- Holds a drone's rear lift motor upright over the tail boom. Datum: where the motor's axis crosses the boom's axis.
- Boom: 16 mm tube, running fore and aft.
- Below is a cap, already bonded to the boom. Its flat upper face lies at the height of the boom's axis; it is 29.5 mm wide, starts 62 mm ahead of the motor and ends in a 30 mm round under it. It can take screws.
- Motor: 29 mm across, four M3 threads on the centre lines of its base, two at ±8 mm across and two at ±9.5 mm along.
- Its leads come out of the boom's top 54.5 mm ahead, into a socket 12 × 12 × 5.2 mm that this part shelters. The matching plug, 12 × 5.2 mm, comes down from the motor.
- 15 N thrust upward, 0.25 N m torque. The motor must be replaceable.
- Outdoors; 1,500 a year.

Since the motor has to come off while the cap stays bonded, this half is screwed to the cap, face to face. Four screws go through a 2 mm flange ahead of the motor, and two come up from below into bosses 6 mm behind its axis. Thrust thus pulls on screws both ahead of the motor and behind it.

Glass-filled nylon, injection moulded, gives a stiff hollow box with 1.2 mm walls. Under the motor the box becomes a 30 mm tower with a 3.5 mm pad and holes for the four M3 screws, which enter from inside.

The motor's seat is 17.5 mm above the boom's axis. Under the roof that leaves about 8 mm over the tube, enough for the 5.2 mm socket and the leads below it. An opening of 9 × 13 mm in the roof, just ahead of the motor, lets the plug through. Walls are drafted 1° from the joint face, where the mould parts.

The part in FreeCAD (millimetres):

```python
"""Mount top. Screwed face to face on the cap, ahead of the motor and under it, behind its axis.

x runs across, y aft and z up. The boom's axis lies at x = 0, z = 0; the motor's axis crosses it at y = 380.
"""

import math

import FreeCAD as App
import Part
from FreeCAD import Vector

DRAFT = 1
WALL = 1.2
GLUE = 0.1  # the cap's glue line round the boom; this half stays unglued and has it as play
PILOT_D = 1.8
CLEAR_D = 2.5
BOSS_D = 5
MOTOR_D = 29
MOTOR_HOLES = [(8, 0), (-8, 0), (0, 9.5), (0, -9.5)]  # 16 x 19 motor pattern, M3
BOOM_D, REAR_Y, MOUNT_Y, MOUNT_W = 16, 380, 318, 29.5
MOUNT_SCREWS = [(x, y) for x in (-12.2, 12.2) for y in (323, 361)]
TOWER_SCREWS = [(x, REAR_Y + 6) for x in (-10.7, 10.7)]
MOUNT_TOP = 17.5
MOUNT_PAD = 3.5
MOUNT_FLANGE = 2
MR30 = (12, 5.2, 12, 5, 3.5, 3)


def line(a, b):
    return Part.LineSegment(a, b).toShape()


def arc(a, b, c):
    return Part.Arc(a, b, c).toShape()


def rect(z, u0, u1, v0, v1, r):
    """Wire of a rectangle with rounded corners at height z."""
    k = r * (1 - math.sqrt(0.5))

    def p(x, y):
        return Vector(x, y, z)

    return Part.Wire([
        line(p(u0 + r, v0), p(u1 - r, v0)),
        arc(p(u1 - r, v0), p(u1 - k, v0 + k), p(u1, v0 + r)),
        line(p(u1, v0 + r), p(u1, v1 - r)),
        arc(p(u1, v1 - r), p(u1 - k, v1 - k), p(u1 - r, v1)),
        line(p(u1 - r, v1), p(u0 + r, v1)),
        arc(p(u0 + r, v1), p(u0 + k, v1 - k), p(u0, v1 - r)),
        line(p(u0, v1 - r), p(u0, v0 + r)),
        arc(p(u0, v0 + r), p(u0 + k, v0 + k), p(u0 + r, v0)),
    ])


def block(half, front, rear, r, height):
    """Rounded block on z = 0, drafted inwards going up."""
    d = height * math.tan(math.radians(DRAFT))
    bottom = rect(0, -half, half, front, rear, r)
    top = rect(height, -half + d, half - d, front + d, rear - d, r - d)
    return Part.makeLoft([bottom, top], True, True)


def discs(z, d, height, centres, taper=0):
    """Round pins going up from z; a positive taper narrows them."""
    r = d / 2
    if not taper:
        return [Part.makeCylinder(r, height, Vector(x, y, z)) for x, y in centres]
    top = r - height * math.tan(math.radians(taper))
    return [Part.makeCone(r, top, height, Vector(x, y, z)) for x, y in centres]


SOCKET_BORE = BOOM_D + GLUE
MOUNT_BOX, MOUNT_TOWER = BOOM_D / 2 + 0.2 + WALL, MOTOR_D + 1
REAR_MOTOR_SCREWS = [(x, REAR_Y + y) for x, y in MOTOR_HOLES]


def mount_outline(z):
    """Outline of box and tower at height z; the draft rounds the inner corners between them."""
    d = z * math.tan(math.radians(DRAFT))
    half, front, r = MOUNT_BOX - d, MOUNT_Y + 0.2 + d, 2.5 - d
    k = r * (1 - math.sqrt(0.5))
    reach = math.sqrt((MOUNT_TOWER / 2) ** 2 - MOUNT_BOX ** 2)
    corner_y = REAR_Y - reach
    end = math.atan2(reach, -MOUNT_BOX)
    middle = (end + math.pi) / 2
    mx, my = MOUNT_BOX + d * math.cos(middle), corner_y + d * math.sin(middle)
    ex, ey = MOUNT_BOX + d * math.cos(end), corner_y + d * math.sin(end)

    def p(x, y):
        return Vector(x, y, z)

    return Part.Wire([
        line(p(-half + r, front), p(half - r, front)),
        arc(p(half - r, front), p(half - k, front + k), p(half, front + r)),
        line(p(half, front + r), p(half, corner_y)),
        arc(p(half, corner_y), p(mx, my), p(ex, ey)),
        arc(p(ex, ey), p(0, REAR_Y + MOUNT_TOWER / 2 - d), p(-ex, ey)),
        arc(p(-ex, ey), p(-mx, my), p(-half, corner_y)),
        line(p(-half, corner_y), p(-half, front + r)),
        arc(p(-half, front + r), p(-half + k, front + k), p(-half + r, front)),
    ])


def boom_seat():
    length = REAR_Y + MOUNT_TOWER / 2 + 2 - MOUNT_Y
    return Part.makeCylinder(SOCKET_BORE / 2, length, Vector(0, MOUNT_Y - 1, 0), Vector(0, 1, 0))


def mount_room():
    half, front = MOUNT_BOX - WALL, MOUNT_Y + WALL + 0.2
    room = block(half, front, REAR_Y - MOUNT_TOWER / 2 + 0.5, 1, MOUNT_TOP - WALL)
    room = room.fuse(block(half, front, REAR_Y - 8, 1, MOUNT_TOP - MOUNT_PAD)).removeSplitter()
    tower = discs(0, MOUNT_TOWER - 2 * WALL, MOUNT_TOP - MOUNT_PAD, [(0, REAR_Y)], DRAFT)
    room = room.fuse(tower[0]).removeSplitter()
    for boss in discs(0, BOSS_D, MOUNT_TOP, TOWER_SCREWS, -DRAFT):
        room = room.cut(boss)
    return room.fuse(boom_seat()).removeSplitter()


# Flange, with the foot of the box
part = block(MOUNT_W / 2, MOUNT_Y, REAR_Y - 13, 2.5, MOUNT_FLANGE)
part = part.fuse(discs(0, MOUNT_TOWER + 0.2, MOUNT_FLANGE, [(0, REAR_Y)], DRAFT)[0])
part = part.fuse(block(MOUNT_BOX, MOUNT_Y + 0.2, REAR_Y, 2.5, MOUNT_FLANGE)).removeSplitter()

# Box and tower above the flange
upper = Part.makeLoft([mount_outline(MOUNT_FLANGE), mount_outline(MOUNT_TOP)], True, True)
part = part.fuse(upper).removeSplitter()

part = part.cut(mount_room())

holes = discs(0, CLEAR_D, MOUNT_FLANGE, MOUNT_SCREWS)
holes += discs(0, PILOT_D - 0.05, 7, TOWER_SCREWS, -0.6)
holes += discs(7, CLEAR_D, MOUNT_TOP - 7, TOWER_SCREWS, -0.6)
holes += discs(MOUNT_TOP - MOUNT_PAD, 3.3, MOUNT_PAD, REAR_MOTOR_SCREWS)
holes += discs(MOUNT_TOP - MOUNT_PAD, 7, MOUNT_PAD, [(0, REAR_Y)])
window = rect(MOUNT_TOP, -4.5, 4.5, REAR_Y - MOTOR_D / 2 - MR30[0] - 2, REAR_Y - MOTOR_D / 2 - 1, 1.5)
holes.append(Part.Face(window).extrude(Vector(0, 0, -WALL)))
for hole in holes:
    part = part.cut(hole)

result = part.removeSplitter()
Part.show(result)
```
